A loose wok stands on this ring and turns with it at 12 rpm. Datum: the top face of the ring gear that carries it, and the common axis.

- The gear has a 356 mm bore and takes four M4 screws at radius 185.
- The wok stands on four lugs with 5 mm feet at radius 200.5, in a plane 15.2 mm above the gear, at any angle. It may shift 1.5 mm sideways.
- Four turned pegs that centre the wok have 4 mm spigots, also at radius 200.5, midway between the screws.
- A fixed curb surrounds the opening: 396 mm inside, 399 outside, its top 12.2 mm above the gear.

Wok and food weigh 80 N, and a hand may add 30 N. Soup and oil run down the wok; they must end up inside the gear's bore, and must not get between ring and curb. We build 800 machines a year, one ring each.

The section follows from the liquid: a floor on the gear, an upright wall, a flange that reaches out over the curb, and a lip round its rim. What runs down the wok between the lugs lands inside the wall, crosses the floor and falls over its 358 mm bore and the gear's edge.

What runs down a lug does not: it lands on the flat flange, and part of it would drip off a plain rim outside the curb. So the rim is turned up: flat out to 410 mm, then a bend of 3 mm inside radius into a lip that stands 4 mm above the flange, 416 mm inside and 419 outside. Water stands about 3 mm high on flat steel, and 12 rpm tilts it by 0.4 mm across the flange, so it runs in over the wall before it tops the lip. The lip reaches 4.5 mm past the housing at the sides and the front, but stays under the wok, whose rim is 435 mm across.

The wall is 384 mm inside and 387 outside, which leaves 4.5 mm to the curb. The flange with its lip runs out to 419 mm, 10 mm beyond the curb, and passes 1.5 mm above it.

The lugs need a flat. With their shift they use radius 196.5 to 204.5; the upper bend ends at 196.5, and the lip's bend starts at 205.

I spin it from 1.5 mm stainless 304. That gives a seamless ring on one simple mandrel, where a rolled one would have a weld under the lugs. If two lugs take all 110 N and the wok has shifted, one of them stands 202 − 192.75 = 9.25 mm from the middle of the wall and bends the flange by 55 × 9.25 = 509 N mm; spread over 20 mm that is 68 MPa, a third of what 304 yields at.

Screw holes are 4.5 mm, spigot holes 4.1.

The model, in build123d:

```python
"""Seat ring. The wok's lugs stand on its flange at any angle; its lip and wall keep spills on the way to the gear's bore. z is 0 on top of the floor, 1.5 above the gear's top face."""

from math import cos, hypot, radians, sin
from build123d import *

def polar(r, angle):
    return r * cos(radians(angle)), r * sin(radians(angle))


CLEAR = {3: 3.4, 4: 4.5, 5: 5.5, 6: 6.6}
DECK_Z = 178
SKIN = 1.2
EDGE_BREAK = 0.2  # brushed off the edges of bore and rim
POST_H = 20
HOB_Z = DECK_Z - SKIN - POST_H
SEAT_FLAT, SEAT_T, SEAT_Z = 410, 1.5, 186
SEAT_LIP = 4  # above the flange; sends what runs down the lugs inward
SEAT_BORE, SEAT_WALL = 358, 384
REST_R = 200.5
REST_SPIGOT = 4
RESTS = [polar(REST_R, 90 * k) for k in range(4)]
SLEW_H = 10
GEAR_T = 4
GEAR_Z = HOB_Z + SLEW_H
GEAR_SCREWS, SEAT_SCREWS = ([polar(185, first + 90 * k) for k in range(4)] for first in (0, 45))
SEAT_FLOOR = GEAR_Z + GEAR_T + SEAT_T
UP = (Align.CENTER, Align.CENTER, Align.MIN)


def outline(corners):
    face = Face(Wire.make_polygon([c[:2] for c in corners]))
    for x, y, radius in (c for c in corners if len(c) == 3):
        face = face.fillet_2d(radius, [face.vertices().sort_by_distance((x, y, 0))[0]])
    return face


def spun(corners):
    """Revolves a half section (radius, z) about z."""
    revolve(Plane.XZ * outline(corners), Axis.Z)


def pegs(plane, spots, d, start, end, mode=Mode.ADD):
    with Locations([plane.location * Pos(*spot, min(start, end)) for spot in spots]):
        Cylinder(d / 2, abs(end - start), align=UP, mode=mode)


def holes(plane, spots, d, start, end):
    pegs(plane, spots, d, start, end, Mode.SUBTRACT)


def break_edges(sheet, t, size, seams=()):
    """Chamfers the square edges along both faces of a sheet, but not inside the upright seams at these (x, y). A size of 0 leaves them sharp."""
    if size:
        normals = {}
        for face in sheet.faces():
            for edge in face.edges():
                normals.setdefault(edge, []).append(face.normal_at(edge @ 0.5))
        square = [edge for edge, pair in normals.items() if abs(pair[0].dot(pair[-1])) < 0.5 and abs(edge.length - t) > 0.01]
        chamfer([edge for edge in square if all(hypot(edge.center().X - x, edge.center().Y - y) > t / 2 for x, y in seams)], size)


def dished(bore, wall, flat, height, t, lip):
    """Half the section of a spun ring: floor, wall, flange and upturned lip. The floor's top is at 0; inside radii are two thicknesses, and the lip's bend starts where the flat ends."""
    inside = flat / 2 + 2 * t
    return [(bore / 2, 0), (wall / 2, 0, 2 * t), (wall / 2, height, 3 * t), (inside, height, 2 * t), (inside, height + lip), (inside + t, height + lip), (inside + t, height - t, 3 * t),
            (wall / 2 + t, height - t, 2 * t), (wall / 2 + t, -t, 3 * t), (bore / 2, -t)]


XY = Plane.XY
SEAT_SECTION = (SEAT_BORE, SEAT_WALL, SEAT_FLAT, SEAT_Z - SEAT_FLOOR, SEAT_T, SEAT_LIP)

with BuildPart() as ring:
    spun(dished(*SEAT_SECTION))
    break_edges(ring, SEAT_T, EDGE_BREAK)
    holes(XY, SEAT_SCREWS, CLEAR[4], -SEAT_T, 0)
    holes(XY.offset(SEAT_Z - SEAT_FLOOR), RESTS, REST_SPIGOT + 0.1, -2 * SEAT_T, 0)

result = ring.part
```
